- Purpose: shut the open underside of a drone's motor mount, so that spray and dust stay off the wiring inside.
- Datum: the motor axis, on the mount's lower face.
- The mount is round, 68 mm across, around a 63 mm bay.
- Seven open air slots in each side of the mount, 2.6 x 11 mm, end 6.5 mm above its lower face. The way for the cables into the arm, where the motor's connectors lie, starts 5.5 mm above that face.
- Four bosses in the bay, 8 mm across, have M3 threads 9 mm deep on a 57 mm circle, at 45° to the arm. The screws are M3 x 8.
- It carries nothing but rotor wash and a rinsing hose.
- It comes off for access to the motor's screws and leads.
- 200 a year.

With no load to carry, this can be a flat disc. I cut it by laser from 1.52 mm aluminium 5052-H32, which resists corrosion, and anodise it.

The diameter is 66 mm. That covers the 63 mm bay with 1.5 mm of lap all round and stays 1 mm inside the mount's edge, so a small error in the screw holes doesn't leave a lip standing out.

Four 3.4 mm holes on the 57 mm circle match the bosses. An M3 x 8 screw reaches 6.5 mm into the thread, two diameters, and doesn't bottom in the 9 mm hole.

Water from the rinsing hose comes in by the air slots. On a closed lid it could stand 5.5 mm deep, and would then run into the arm to the motor's connectors, so the lid has a 6 mm drain hole. At that depth the drain passes about a third of a litre a minute, so the hose should sweep past the slots and not be held at them.

The drain is 20 mm from the centre and square to the arm, where a jet from below meets the mount's solid roof and not the motor. The screws would also take the lid a quarter turn round, so whoever fits it must set the drain to one side of the arm.

CAD program (FreeCAD, mm):

```python
"""Mount lid."""

import math

import FreeCAD as App
import Part
from FreeCAD import Vector

M3_CLEAR = 3.4
DRUM_D = 68
LID_CIRCLE = 57
LID_T = 1.52
DRAIN_D, DRAIN_Y = 6, 20  # the arm lies along X, and the roof over the drain is solid


def sin(degrees):
    return math.sin(math.radians(degrees))


def cos(degrees):
    return math.cos(math.radians(degrees))


def circle_of(diameter, count, start=0):
    return [(diameter / 2 * cos(start + 360 * k / count), diameter / 2 * sin(start + 360 * k / count)) for k in range(count)]


def holes(diameter, spots):
    """Cylinders through the lid at the spots, to cut from it."""
    return [Part.makeCylinder(diameter / 2, LID_T + 2, Vector(x, y, -LID_T - 1)) for x, y in spots]


def make_mount_lid():
    lid = Part.makeCylinder(DRUM_D / 2 - 1, LID_T, Vector(0, 0, -LID_T))
    return lid.cut(holes(M3_CLEAR, circle_of(LID_CIRCLE, 4, 45)) + holes(DRAIN_D, [(0, DRAIN_Y)]))


result = make_mount_lid()
Part.show(result)
```
